Two of these, parallel and 8 mm apart, carry a small stand that must move sideways by ±0.2 mm without play, friction or tilt. The stand positions an optical fibre to a fraction of a micrometre.

Stand and base are aluminium. Their facing surfaces are 16 mm apart, and each has slits 0.4 wide and 5 deep to take the part. The stand is 10 mm wide. An actuator pushes the stand one way. A spring holds it against the actuator's tip with 3.3 N along the travel, and also draws the stand away from the base with 3.3 N. The stand must never leave the tip, so at full travel the pair may use up no more than about half of the spring's force. Expect many thousands of strokes, outdoors. 8,000 a year.

A flat spring fixed at both ends does the guiding: two in parallel keep the stand level and have nothing to wear. I blank it from hard stainless strip, type 301, 26 × 10 mm, which fills both slits and spans the 16 mm between.

Thickness is the real choice. At 0.2 mm the pair has a stiffness of 24 × 193,000 × 0.00667 / 16³ = 7.5 N/mm, so it takes 1.5 N at full travel and leaves 1.8 N on the tip. At 0.3 mm the stiffness rises 3.4 times and the pair would take 5.1 N, more than the spring has, so the stand would lift off.

The bending stress is 3 × 193,000 × 0.2 × 0.2 / 16² = 90 MPa, low enough for endless strokes. The spring's pull can press on one leaf while it draws on the other, but only with about 5 N, and a leaf would buckle near 50 N. In a 0.4 slit, 0.1 is left on each side for adhesive. Corners are rounded 0.3 and the edges tumbled.

The part in OpenSCAD (millimetres):

```openscad
// Leaf.

$fn = 96;

leaf = [26, 10, 0.2];
corner_r = 0.3;

linear_extrude(leaf[2])
    offset(r = corner_r)
        offset(delta = -corner_r)
            square([leaf[0], leaf[1]]);
```
